Wanted: the outer half of a drone arm's folding joint, 800 a year, for outdoor use. Datum: the arm's axis at the split, x outward, z up.

The inner half is a fork, 11.4 mm between cheeks and 20 over them, rounded to 5 mm radius about a 5 mm pin at x 0, z −8. A rubber washer, 10 × 2, goes on each side. The arm folds 90° down, where the fork stops it on a 45° face from (−5, −13) to (−7, −15) in x and z.

A union nut, 31.3 mm in bore, pulls inward with 920 N on a cone at 60° to the axis, which starts at diameter 31, x 9. Its 27.1 mm lip ends at x 12.8 and must catch behind a 24 × 2 O-ring.

The arm tube, 25 × 23, starts at x 17.5, with a 3.2 mm hole below at x 32. An oval lead bush, 15.7 × 10.7, lies at z 3.5. Load to bear: 90 N up at x 210; full thrust is 56 N.

Most of this piece is round, so pilot, cone, collar and spigot are turned from 6061 in one chucking and run true to each other. Hard anodising suits the cone, which the nut rubs under load.

The tongue is 8 mm wide. That leaves 1.7 mm a side for the 2 mm washers, so they are squeezed 15% and brake the fold. Its eye is a slot, 5.4 mm along the arm, so the pin never holds the split open. It is 5.08 mm high: 0.08 over 8 mm lets the arm twist only 0.6° when the nut drags on it.

Pockets beside the tongue clear the cheeks, and a matching 45° face meets the fork's at 90°. A 10 mm web carries the oval lead passage above the pin. The O-ring's groove starts at x 13, just behind the lip.

A 22.9 mm spigot, 28 long and bored 20, is glued into the tube and pinned by a dowel from below. At the collar it sees 90 N × 193 mm / 493 mm³ = 35 MPa.

The model, in CadQuery:

```python
"""Hinge tongue."""

import math
import cadquery as cq

LEAD_IN = 0.5
GLUE_GAP = 0.1
PIN_PRESS = 0.03  # holes for pressed pins are reamed this much under size
ROOT_FROM = -63
WEB = 10
PILOT_D = 31
PIN_L = 20
PIN_DROP = 8
KNUCKLE_R = 5
PIN_EYE = (5.4, 5.08)  # a slot along the arm: the tongue floats on the pin so that the split shuts, and its flanks keep the motor upright against the nut's drag
MITRE_TO, MITRE_FLAT = 7, 1
TONGUE_W = 8
CHEEK_PLAY = 0.3
SHOULDER_Z = -5
RELIEF = 5.4
RELIEF_R = 2.6
PASSAGE = (16, 11)
PASSAGE_Z = 3.5
COLLAR_D, COLLAR_L, SPIGOT_L, TONGUE_BORE = 27, 17, 28, 20
CONE_FROM, CONE_ANGLE = 9, 60  # the tongue's shoulder, which the nut pulls on
CONE_SLOPE = math.tan(math.radians(CONE_ANGLE))
CONE_TO = CONE_FROM + (PILOT_D - COLLAR_D) / 2 / CONE_SLOPE
ORING_BORE = 24
GROOVE_X = 13
GROOVE_W = 2.5
DOWEL_D = 3
DOWEL_AT = 15
TUBE_D = 25
TUBE_BORE = 23


def across(x):
    return cq.Workplane("YZ", origin=(x, 0, 0))


def knuckle():
    """Seen along the pin: the rounded bar that stands out of the split, and the mitre behind it."""
    under, tip, flat = -PIN_DROP - KNUCKLE_R, -PIN_DROP - MITRE_TO, MITRE_TO + MITRE_FLAT
    return (
        cq.Workplane("XZ")
        .moveTo(0, PILOT_D)
        .lineTo(0, KNUCKLE_R - PIN_DROP)
        .threePointArc((-KNUCKLE_R, -PIN_DROP), (0, under))
        .lineTo(KNUCKLE_R, under)
        .lineTo(MITRE_TO, tip)
        .lineTo(flat, tip)
        .lineTo(flat, -PILOT_D)
        .lineTo(-ROOT_FROM, -PILOT_D)
        .lineTo(-ROOT_FROM, PILOT_D)
        .close()
        .extrude(PILOT_D, both=True)
    )


def side_reliefs(x, width, top, reach=PILOT_D):
    """Seen along the arm: the two pockets beside a knuckle of this width, from x out to the knuckle's end."""
    return (
        across(x)
        .pushPoints([(side * (width / 2 + reach) / 2, top - PILOT_D / 2) for side in (-1, 1)])
        .rect(reach - width / 2, PILOT_D)
        .extrude(-x - KNUCKLE_R)
        .edges("|X")
        .fillet(RELIEF_R)
    )


def tongue_profile():
    """Points as (place along the arm, radius)."""
    pilot, collar, spigot = PILOT_D / 2, COLLAR_D / 2, (TUBE_BORE - GLUE_GAP) / 2
    return [
        (-KNUCKLE_R, 0),
        (-KNUCKLE_R, pilot),
        (CONE_FROM, pilot),
        (CONE_TO, collar),
        (COLLAR_L - LEAD_IN, collar),
        (COLLAR_L, collar - LEAD_IN),
        (COLLAR_L, spigot),
        (end - LEAD_IN, spigot),
        (end, spigot - LEAD_IN),
        (end, TONGUE_BORE / 2 + LEAD_IN),
        (end - LEAD_IN, TONGUE_BORE / 2),
        (WEB, TONGUE_BORE / 2),
        (WEB, 0),
    ]


end = COLLAR_L + SPIGOT_L
groove = across(GROOVE_X).circle(PILOT_D).circle(ORING_BORE / 2).extrude(GROOVE_W)
passage = across(0).center(0, PASSAGE_Z).slot2D(*PASSAGE).extrude(WEB)  # the leads' way through
pin_eye = cq.Workplane("XZ").center(0, -PIN_DROP).slot2D(*PIN_EYE).extrude(PILOT_D, both=True)
dowel = cq.Workplane("XY").center(COLLAR_L + DOWEL_AT, 0).circle((DOWEL_D - PIN_PRESS) / 2).extrude(-TUBE_D)

tongue = (
    cq.Workplane("XZ")
    .polyline(tongue_profile())
    .close()
    .revolve(360, (0, 0), (1, 0))
    .cut(groove)
    .intersect(knuckle())
    .cut(passage)
    # room for the fork's cheeks, and for the pin to go in
    .cut(side_reliefs(RELIEF, TONGUE_W, PASSAGE_Z, PIN_L / 2 + CHEEK_PLAY))
    .cut(side_reliefs(RELIEF, TONGUE_W, SHOULDER_Z))
    .cut(side_reliefs(0, TONGUE_W, PILOT_D / 2))
    .cut(pin_eye)
    .cut(dowel)
)

result = tongue
```
